A cable drag chain is closed by bars that bridge its two walls, 50 mm apart. A fitter presses them on by hand and levers them off with a screwdriver. Datum: middle of the bar's cable face; z away from the cables, in mm.

Each wall offers a ledge 11.5 long:
- neck 9.05 wide, from z 0.5 to 5.7
- head on the first 5.5 from the wall: 10.05 wide at z 1.6–2.2, then narrowing at 10° a side to z 5.7
- key 5.15–10.35 from the wall, up to 8 wide, rising to z 7.1; it must fix the distance between the walls.

Also needed:
- Room: 7.5 high and 25.4 along the chain, where neighbouring bars close up in the bend.
- Holds against a 50 N outward tug; goes on with under 40 N an end.
- Kind to moving cables; −20 to 80 °C, oil mist.
- 1,320,000 a year.

The bar must stretch over the ledges and then hold, so I mould it in unfilled PA6.

Each end has two jaws, 9 mm apart, with lips 1.5 mm thick. They ride down the head's flanks, spread by about 0.5 mm each and close under the shoulders. Two 2.5 mm slits behind the jaws let the bar's sides twist, which keeps the push low. The seat over the lips follows the head with 0.1 mm a side, so the bar cannot roll off.

A 5.5 mm long window takes the 5.2 mm key and ties the walls with 0.3 mm of play at each end. The bar is 49.4 mm long, which leaves 0.3 mm at each wall.

The ends flare to 25 mm, inside the room left in the bend, to put more material beside the ledge. The middle narrows to 19 mm. It is hollow up to a 1.5 mm web, formed by a slide from each end.

Toward the cables the long edges have a 1.5 mm radius and the rims of pockets and slits 0.6 mm.

CAD program (build123d, mm):

```python
"""Crossbar."""

from math import radians, tan
from build123d import *

INSIDE_H, INSIDE_W = 30, 50
DRAFT, RIB_DRAFT = 1, 0.5
EDGE_R = 0.4
PLAY = 0.3
SNAP_PLAY = 0.1
BAR_L, BAR_H, DECK_T = INSIDE_W - 2 * PLAY, 7.2, 1.5
DECK_W, SKIRT_W, SKIRT_H = 16.5, 19, 4.8
DECK_R, SKIRT_R = 0.8, 1.5
BAR_PARTING = 3.8
FLARE_W, FLARE_Y, FLARE_R = 25, 19, 5
TIP_Y, TIP_DROP, END_W = (22, 23.8), 0.8, 16
WINDOW_W, WINDOW_L, WINDOW_Y = 10.6, 5.5, 17.25
SLIT_W, SLIT_FROM, TONGUE_Y = 2.5, 6, 11
SLITS_OVER = 13.6
JAW_Y, JAW_GAP, LIP_T, LIP_R = 19.5, 9, 1.5, 0.6
FLARE_HOLE_D, FLARE_HOLES_APART = 2.2, (15.5, 44.4)
POCKET_H, BAR_WEB = BAR_H - DECK_T - PLAY, 1.5
LEDGE_SUNK = 0.5
LEDGE_Y = (INSIDE_H / 2 + LEDGE_SUNK, INSIDE_H / 2 + BAR_H - DECK_T)
CATCH, PINCH, LEDGE_LAND, LEDGE_LEAD = 0.5, 0.05, 0.6, 10
NECK_W = JAW_GAP + PINCH
LEDGE_W = NECK_W + 2 * CATCH
CORNER_R = 1


def drafted(outline, start, end, angle=DRAFT, rim=0):
    """The outline drawn from one height to another, narrowing on the way, with its far rim rounded."""
    with BuildPart() as prism:
        with BuildSketch(Plane.XY.offset(start)):
            add(outline)
        extrude(amount=end - start)
        draft(prism.faces().sort_by(Axis.Z)[1:-1], Plane((0, 0, start), z_dir=(0, 0, end - start)), angle)
        if rim:
            fillet(prism.edges().group_by(Axis.Z)[-1 if end > start else 0], rim)
    return prism.part


def disc(diameter, x=0):
    return Face(Wire.make_circle(diameter / 2, Plane((x, 0, 0))))


def ledge_head(play=0):
    """Section of a ledge's head: square shoulders for the bar's lips, and flanks that lead them in."""
    shoulder, land = INSIDE_H / 2 + LIP_T + SNAP_PLAY, LEDGE_W / 2 + play
    top = land - (LEDGE_Y[1] - shoulder - LEDGE_LAND) * tan(radians(LEDGE_LEAD))
    flank = [(land, shoulder - play), (land, shoulder + LEDGE_LAND), (top, LEDGE_Y[1])]
    with BuildSketch() as head:
        Polygon(*flank, *[(-x, y) for x, y in reversed(flank)], align=None)
    return head.sketch


def bar_tier(width, height, radius):
    """One tier of the crossbar, from its parting line to a height, with flared ends and rounded long edges."""
    side = [(width / 2, FLARE_Y), (FLARE_W / 2, TIP_Y[0]), (FLARE_W / 2, TIP_Y[1]), (END_W / 2, BAR_L / 2)]
    side = [(x, -y) for x, y in reversed(side)] + side
    with BuildSketch() as outline:
        Polygon(*side, *[(-x, -y) for x, y in side], align=None)
        fillet(outline.vertices().filter_by_position(Axis.Y, -FLARE_Y, FLARE_Y), FLARE_R)
    with BuildPart() as tier:
        add(drafted(outline.sketch, BAR_PARTING, height))
        rim = tier.edges().group_by(Axis.Z)[-1 if height > BAR_PARTING else 0]
        fillet(rim.filter_by_position(Axis.Y, -TIP_Y[0], TIP_Y[0]), radius)
    return tier.part


def bar_tunnel():
    """The seat of a ledge's head. It runs on to the middle web, and cores the bar out between its two closed faces."""
    wall = Plane((0, INSIDE_W / 2, -INSIDE_H / 2), x_dir=(1, 0, 0), z_dir=(0, -1, 0))
    return wall * drafted(ledge_head(SNAP_PLAY), 0, (INSIDE_W - BAR_WEB) / 2, RIB_DRAFT)


def bar_pocket():
    """The opening in the cable face that a ledge fills, with the two slits that let the jaws spring."""
    with BuildSketch() as pocket:
        with Locations((0, TONGUE_Y)):
            Rectangle(JAW_GAP, INSIDE_W / 2, align=(Align.CENTER, Align.MIN))
            Rectangle(SLITS_OVER, JAW_Y - TONGUE_Y, align=(Align.CENTER, Align.MIN))
        with Locations((0, SLIT_FROM)), GridLocations(SLITS_OVER - SLIT_W, 0, 2, 1):
            Rectangle(SLIT_W, JAW_Y - SLIT_FROM, align=(Align.CENTER, Align.MIN))
        fillet(pocket.vertices(), CORNER_R)
    return drafted(pocket.sketch, 0, POCKET_H)


def flare_holes():
    """Four blind holes in the cable face, which core out the jaws."""
    return [place * drafted(disc(FLARE_HOLE_D), 0, POCKET_H) for place in GridLocations(*FLARE_HOLES_APART, 2, 2)]


def bar_window():
    return Pos(0, WINDOW_Y, 0) * drafted(Face(Wire.make_rect(WINDOW_W, WINDOW_L)), BAR_H, POCKET_H)


with BuildPart() as bar:
    add(bar_tier(DECK_W, BAR_H, DECK_R))
    add(bar_tier(SKIRT_W, SKIRT_H, DECK_R))
    add(bar_tier(SKIRT_W, 0, SKIRT_R))
    with BuildSketch(Plane.XZ):  # the flared tips slope away
        Polygon((DECK_W / 2, BAR_H), (FLARE_W / 2, BAR_H - TIP_DROP), (FLARE_W / 2, BAR_H), align=None)
        mirror(about=Plane.YZ)
    extrude(amount=BAR_L, both=True, mode=Mode.SUBTRACT)
    with PolarLocations(0, 2):
        add(bar_pocket(), mode=Mode.SUBTRACT)
    rims = bar.edges().group_by(Axis.Z)[0].filter_by_position(Axis.X, -SLITS_OVER / 2 - PLAY, SLITS_OVER / 2 + PLAY)
    fillet(rims.filter_by_position(Axis.Y, -TIP_Y[1], TIP_Y[1]), LIP_R)
    add(flare_holes(), mode=Mode.SUBTRACT)
    fillet(bar.faces().sort_by(Axis.Z)[0].inner_wires().edges(), EDGE_R)
    with PolarLocations(0, 2):
        add(bar_tunnel(), mode=Mode.SUBTRACT)
        add(bar_window(), mode=Mode.SUBTRACT)

result = bar.part
```
